Where a flat coil of heating cable turns a corner, its nine or ten turns must stay in place on the tray's floor.

1. The turns cross the corner's 45 degree line squarely, at centres 16.07 mm apart.
2. The cable stands on edge, 6 mm wide and 12 mm high, its underside 7.0 mm above the floor. It is laid in from above, and its jacket is easily cut.
3. A cover lies 21.27 mm above the floor and may pass on a hand's 200 N over a 50 mm pad.
4. Two 3 mm pins in the floor locate the part: 3 mm outside the first and last cable centres, on a line 8 mm to one side of the holding plane.
5. The floor is perforated for air, so cover little of it.
6. Salt air; cable up to 125 °C.
7. Make 2400 a year.

An angle is enough here: one slotted leg to hold the cable and one narrow foot to fix it. I laser-cut it from 1.21 mm 316L and fold it once. The foot is 15 mm wide, which takes the pin holes and spot welds and covers little of the perforated floor.

The slots follow the 16.07 mm spacing and are 6.6 mm wide, so the cable has 0.6 mm of play. Their round bottoms set its height. The upright leg reaches the cover, which closes the slots.

Teeth are 9.5 mm wide with 2 mm tip radii. Under a hand, three teeth share 200 N on 5.5 mm flats: 200 / (3 x 5.5 x 1.21) = 10 MPa. Tilting on the one-sided foot is the weaker point and needs a load test.

The finished part, 160 mm long, is small enough to tumble, which rounds every edge that the jacket can touch.

The part in OpenSCAD (millimetres):

```openscad
// Corner comb.

$fn = 96;

THIN = 1.21;
MEDIUM = 1.52;
PANEL_H = 24;
TRAY_T = MEDIUM;
WALL_H = PANEL_H - THIN;
RIVET_HOLE = 3.1;
CABLE_W = 6;
CABLE_H = 12;
CABLE_Z = 14.5;
TURNS = 10;
TURN_PITCH = 14;
R_STEP = 9;
COMB_H = WALL_H - TRAY_T;
COMB_FOOT = 15;
COMB_END = 4.5;
SLOT_PLAY = 0.6;
TOOTH_R = 2;
PILOT_X = 8;  // pins through two holes place each comb on the tray for spot welding
ARC_INSET = 1 - 1 / sqrt(2);
CORNER_SLOTS = [for (k = [0 : TURNS - 1]) k * sqrt(2) * (TURN_PITCH - R_STEP * ARC_INSET)];
eps = 0.01;

function comb_span(slots, width, end = COMB_END) =
    [min(slots) - width / 2 - end, max(slots) + width / 2 + end];

function pilots(slots, width, x = PILOT_X) =
    [for (y = comb_span(slots, width, 0)) [x, y]];

// Arc about the centre of the sheet's bend.
function bend(r, from, to, steps = 24) =
    [for (i = [0 : steps])
        let (a = from + (to - from) * i / steps)
        [1.5 * THIN + r * cos(a), 2 * THIN + r * sin(a)]];

// Section of the bent sheet; the wall runs past the tooth tips by eps.
module angle_section() {
    polygon(concat(
        [[-THIN / 2, COMB_H + eps]],
        bend(2 * THIN, 180, 270),
        [[COMB_FOOT - THIN / 2, 0], [COMB_FOOT - THIN / 2, THIN]],
        bend(THIN, 270, 180),
        [[THIN / 2, COMB_H + eps]]
    ));
}

// Slot with a round bottom, height / 2 below the cable's centre, open at the top.
module comb_slot(width, height) {
    r = (width + SLOT_PLAY) / 2;
    hull()
        for (z = [r, 2 * COMB_H - r])
            translate([0, z - height / 2]) circle(r);
}

// Side view of the comb, with rounded tooth tips.
module comb_profile(slots, width, height) {
    span = comb_span(slots, width);
    below = 2 * TOOTH_R;  // keeps the rounding off the foot
    offset(r = TOOTH_R) offset(delta = -TOOTH_R)
        difference() {
            translate([span[0], -below])
                square([span[1] - span[0], COMB_H + below]);
            for (y = slots)
                translate([y, CABLE_Z - TRAY_T]) comb_slot(width, height);
        }
}

module comb(slots, width, height, pilot_x) {
    span = comb_span(slots, width);
    difference() {
        intersection() {
            translate([0, span[1] + eps, 0])
                rotate([90, 0, 0])
                    linear_extrude(span[1] - span[0] + 2 * eps)
                        angle_section();
            translate([-THIN, 0, 0])
                rotate([90, 0, 90])
                    linear_extrude(COMB_FOOT + 2 * THIN)
                        comb_profile(slots, width, height);
        }
        for (p = pilots(slots, width, pilot_x))
            translate([p[0], p[1], -eps])
                cylinder(h = THIN + 2 * eps, d = RIVET_HOLE);
    }
}

comb(CORNER_SLOTS, CABLE_W, CABLE_H, PILOT_X);
```
